One shaft links a small motor's magnets, a gear input and an encoder. Positions in mm from the magnet ring's front face, toward the gear positive.

- Magnet ring: bore 14, from −16 to 0, bonded.
- Ball bearings: 8 mm bore from 16 to 22; 6 mm bore from −39 to −33.
- Rubber lip seal for a 7 mm shaft, from 28 to 35.
- Gear hub: bore 5, from 36.4 to 45, held by an M2 set screw at 38.2 and an M2.5 end screw with washer.
- Encoder hub: bore 5, from −61.5 to −54.5, M2 set screw at −59.
- 6,000 rpm, 0.15 N·m peak, 16 N thrust.
- The front end must pass a 22 mm stator bore and a 9 mm hole.
- 200 a year.

The lip seal chooses the material. At 6,000 rpm its lip rubs at π × 0.007 × 100 = 2.2 m/s, which would groove soft steel, so the shaft is 420, with the seal's land hardened and ground. Torque is small: 0.15 N·m gives under 10 MPa in the 5 mm ends.

Diameters fall toward both ends, so each piece slides on from its side and meets a shoulder. A 17 mm collar stops the magnet ring and still passes the stator. Necks of 11 and 9 mm stop the bearings. The 7 mm land ends in the shoulder for the gear hub. Its 0.3 mm chamfer starts at 6.4 mm, which is too blunt for the seal: the lip goes on first and needs a lead-in from about 5.5 mm, or the edge can cut it. A cone from 5.5 mm on the shaft itself would cost the hub its shoulder: the hub's bore opens to 5.4 mm, so a ring only 0.05 mm wide would be left to it, against 0.5 mm with the small chamfer. So the seal is fitted over a smooth sleeve, slipped on the 5 mm end before the hub and drawn off forward afterwards. The sleeve tapers from 5.5 to 7.4 mm, and its thin rim reaches 1 mm over the land, so the lip never meets the chamfer.

The front end stops 0.3 mm short of the hub's face, so the end screw's washer clamps the hub and not the shaft. Flats 2.2 mm from the axis take the set screws and keep their burrs out of the hubs' bores. Each slender end is turned while the bar behind it is still full. Bearing seats and seal land are ground in one holding.

CAD program (OpenSCAD, mm):

```openscad
// Rotor shaft.

$fn = 96;
eps = 0.01;

SLIP = 0.03;  // play of a pilot in its bore
TIGHT = 0.005;  // a k5 seat over its bearing's bore
FRONT = [8, 19, 6, 11.5];
REAR = [6, 19, 6, 10.2];
GEAR_AT = -103;
CAM_LONG = 8.6;
CAM_BORE = 5;
CAM_SCREW_Z = 6.8;
HOUSING_REAR = -119;
ADAPTER_RIM = 3;
LIP_SEAL = [7, 16, 7];  // fitted over a tapered sleeve that covers the land's chamfer
MOTOR_AT = HOUSING_REAR - ADAPTER_RIM;
MOTOR_LONG = 67;
MOTOR_WALL = 4;
STATOR_AT = -150;
STACK = 12;
ROTOR_BORE = 14;
ROTOR_LONG = 16;
SHIELD_AT = MOTOR_AT - MOTOR_LONG;
SHIELD_SPIGOT = 8;
SHIELD_COLLAR = 1.5;
SHIELD_BACK = -SHIELD_COLLAR - SHIELD_SPIGOT;
FRONT_AT = MOTOR_AT - MOTOR_WALL - FRONT[2];
REAR_AT = SHIELD_AT + SHIELD_SPIGOT - REAR[2];
ENCODER_AT = SHIELD_AT + SHIELD_BACK;
DISC_Z = 4;
DISC_HUB = 7;
DISC_SCREW_Z = 4.5;
ROTOR_AT = STATOR_AT + (ROTOR_LONG - STACK) / 2;
ROTOR_COLLAR = [17, 3];
ROTOR_NECKS = [11, 9];
ROTOR_FLAT = [2.2, 3.5];
ROTOR_END = ENCODER_AT - DISC_Z - DISC_HUB - 0.5;
CAM_END = GEAR_AT - 0.3;

// diameter, z and, where the corner is broken, its chamfer
ROTOR_OUTSIDE = [
    [CAM_BORE - 0.02, ROTOR_END, 0.3],
    [CAM_BORE - 0.02, ENCODER_AT - DISC_Z],
    [REAR[0] - 0.2, ENCODER_AT - DISC_Z],
    [REAR[0] - 0.2, REAR_AT - 0.5],
    [REAR[0] + TIGHT, REAR_AT],
    [REAR[0] + TIGHT, REAR_AT + REAR[2]],
    [ROTOR_NECKS[1], REAR_AT + REAR[2], 0.2],
    [ROTOR_NECKS[1], ROTOR_AT - ROTOR_LONG],
    [ROTOR_BORE - SLIP, ROTOR_AT - ROTOR_LONG, 0.5],
    [ROTOR_BORE - SLIP, ROTOR_AT],
    [ROTOR_COLLAR[0], ROTOR_AT],
    [ROTOR_COLLAR[0], ROTOR_AT + ROTOR_COLLAR[1], 0.5],
    [ROTOR_NECKS[0], ROTOR_AT + ROTOR_COLLAR[1]],
    [ROTOR_NECKS[0], FRONT_AT, 0.2],
    [FRONT[0] + TIGHT, FRONT_AT],
    [FRONT[0] + TIGHT, FRONT_AT + FRONT[2] + 1, 0.3],
    [LIP_SEAL[0], FRONT_AT + FRONT[2] + 1],
    [LIP_SEAL[0], GEAR_AT - CAM_LONG, 0.3],
    [CAM_BORE - 0.02, GEAR_AT - CAM_LONG],
    [CAM_BORE - 0.02, CAM_END, 0.3],
];
CAM_THREAD = 8.5;
ROTOR_FLATS_AT = [GEAR_AT - CAM_SCREW_Z, ENCODER_AT - DISC_Z - DISC_SCREW_Z];

function toward(here, other, d) = here + (other - here) / norm(other - here) * d;

// For each corner of a closed turned outline, its one or two points [radius, z].
function chamfered(corners) =
    let (n = len(corners), spots = [for (c = corners) [c[0] / 2, c[1]]])
    [for (k = [0 : n - 1])
        each len(corners[k]) > 2
            ? [for (other = [spots[(k + n - 1) % n], spots[(k + 1) % n]])
                toward(spots[k], other, corners[k][2])]
            : [spots[k]]];

module turned(outside) {
    rotate_extrude()
        polygon(chamfered(concat(outside, [[0, outside[len(outside) - 1][1]], [0, outside[0][1]]])));
}

module shaft() {
    difference() {
        turned(ROTOR_OUTSIDE);
        translate([0, 0, CAM_END - CAM_THREAD])
            cylinder(d = 2.5, h = CAM_THREAD + eps);
        for (z = ROTOR_FLATS_AT)  // flats for the set screws
            translate([-CAM_BORE / 2, ROTOR_FLAT[0], z - ROTOR_FLAT[1] / 2])
                cube([CAM_BORE, CAM_BORE, ROTOR_FLAT[1]]);
    }
}

translate([0, 0, -ROTOR_AT])
    shaft();
```
